- Gives a servomotor's rotor metal that can be drilled away for balancing, one ring at each end. It also stops the magnets from creeping endways.
- Shaft seat: steel, 18.03 mm.
- Inner face: glued to the rotor core, 30 mm outside, whose glued magnets reach 36.2 mm diameter.
- Outer face: the front ring bears on a 20 mm shaft collar that stands 3 mm from the core.
- All of it turns inside a 38 mm stator bore.
- Rotor 0.76 kg, 3,000 rpm, balance grade G2.5; up to 120 °C.
- 4,000 a year.

The ring lies against the ends of the magnets, so it must not be magnetic, or it would short part of their flux. Aluminium 6061 meets that and drills easily. It is a plain ring, turned and reamed from bar.

The bore is 18.00 mm, shrunk on with 0.03 mm. Aluminium gains about 0.00022 mm per kelvin on steel at this size, so the fit lasts for some 136 K, and 120 °C takes 100 K of that. But an H7 reamer may cut up to 0.018 mm over, and the 0.012 mm that is left goes after some 55 K; from there the glue on the inner face holds the ring. Hoop stress stays below 70,000 x 0.03/18 = 117 MPa, under half of yield.

At 35 mm outside it covers most of each magnet's end and clears the stator by 1.5 mm. The collar sets the thickness at 3 mm. G2.5 allows about 3 g·mm at each end. A 4 mm drill, sunk 2 mm to its tip at 14 mm radius, removes 0.57 g·mm, a fine enough step. It must not go 2 mm deep at full width, as its tip would then come through the ring into the core.

The model, in FreeCAD:

```python
"""Balance ring."""

import FreeCAD as App
import Part
from FreeCAD import Vector

CORE_SEAT_D = 18
BALANCE_D, BALANCE_T, ROTOR_EDGE = 35, 3, 0.3


def tube(bore, outside, length, edge=0.0):
    body = Part.makeCylinder(outside / 2, length).cut(Part.makeCylinder(bore / 2, length))
    if edge:
        rims = [e for e in body.Edges if isinstance(e.Curve, Part.Circle)]
        body = body.makeChamfer(edge, rims)
    return body


def make_balance_ring():
    return tube(CORE_SEAT_D, BALANCE_D, BALANCE_T, ROTOR_EDGE)


result = make_balance_ring()
Part.show(result)
```
